Over a hydraulic cylinder on a demolition robot, a 3 mm steel guard moves with the rod and needs its free end held between the barrel and a fixed outer guard, without metal rubbing on metal. Measured from the cylinder's axis, the barrel's surface is at 36.5 mm, the moving guard lies from 42 to 45 mm and has a 10 mm hole for this piece, and the fixed guard's underside is at 52 mm. It slides 349 mm each way in dust and rain, carries about 8 N of the guard's weight and passes on knocks from falling rubble; 60 are needed a year.

Acetal slides dry on painted steel, takes up little water and turns well from bar, so no grease is needed to gather dust.

The piece is a headed plug. The head, 18 mm across and 5.3 mm thick, fills the space between moving guard and barrel to within 0.2 mm. Being wider than the hole, it also passes knocks from the guard to the barrel. The stem goes up through the hole and ends 0.4 mm under the fixed guard, so it props that guard as well when something falls on it.

The stem is 10.1 mm in a 10 mm hole and holds by its press fit. Its tip tapers for entry, and the head's lower edge is bevelled so that it rides over grit.

The flat head touches the round barrel along a line and will wear there first. It is cheap to press out and replace.

The part in FreeCAD (millimetres):

```python
"""Guard slider. Runs with its head on the cylinder's barrel and its tip under the fixed guard.
z = 0 is the moving guard's underside, 42 mm from the cylinder's axis; z points away from the axis."""

import FreeCAD as App
import Part
from FreeCAD import Vector

TILT_RAM = (63, 35, 495, 554.5, 349, 76, 104)
TILT_GUARD_H = 52
ROD_GUARD_H = 42
GUARD_SLIDER_D = 10


def half_section(*nodes):
    """The (radius, z) outline of a turned piece."""
    points = [Vector(x, 0, z) for x, z in nodes]
    return Part.Face(Part.makePolygon(points + points[:1]))


low, high, r = TILT_RAM[0] / 2 + 5.2 - ROD_GUARD_H, TILT_GUARD_H - ROD_GUARD_H - 0.4, GUARD_SLIDER_D / 2 + 0.05
profile = half_section((0, low), (8, low), (9, low + 1), (9, 0), (r, 0), (r, high - 2), (r - 0.6, high), (0, high))

result = profile.revolve(Vector(0, 0, 0), Vector(0, 0, 1), 360)
Part.show(result)
```
